Three cross-beams hold up the 1,600 mm wide deck frame of a tracked carrier, 180 a year in all. Measured from the vehicle's middle, each carries lengthwise 40 mm tubes at 270, 520 and 780 mm on both sides and a loose stiffener at the centre; two of the beams stand on 40 mm square uprights at 0 and 520 mm each side, the third only on the edges of two 12 mm plates whose inner faces are 490 mm out, and two of them hold a 25 mm wide cable strip underneath, 310 mm left. The worst share of the payload is 2 kN, spread along the beam, outdoors and with jolts, and with a 3 mm cover on each end the beam must finish flush with the deck frame.

The beam on two plates governs, because its supports stand 980 mm apart and nothing holds its middle. With 2 kN over 1,600 mm, or 1.25 N/mm, the moment there is 1.25 x (980² / 8 - 310² / 2) = 90 Nm. In a 40 x 40 x 2 tube, with a section modulus of 3,470 mm³, that is 26 MPa. A jolt of three times the load stays under 80 MPa, well below S235's yield.

I use the same section for all three, so that the shop saws one length and can't mix them up. That length is 1,594 mm, which leaves 3 mm at each end for the covers. The flat top, 32 mm wide between the rounded corners, gives every fixed lengthwise tube a seat to weld to, and the cuts are square. There are no holes to let water in. Paint follows after welding.

CAD program (CadQuery, mm):

```python
"""Bearer. x runs along it from its left end, so the vehicle's middle is at x = 797; z is up."""

import cadquery as cq

RAIL = (40, 40, 2)
CAP_T = 3
DECK_W = 1600

w, h, wall = RAIL
length = DECK_W - 2 * CAP_T

bore = (
    cq.Workplane("YZ")
    .rect(w - 2 * wall, h - 2 * wall)
    .extrude(length)
    .edges("|X")
    .fillet(wall)
)
bar = (
    cq.Workplane("YZ")
    .rect(w, h)
    .extrude(length)
    .edges("|X")
    .fillet(2 * wall)
    .cut(bore)
)

result = bar
```
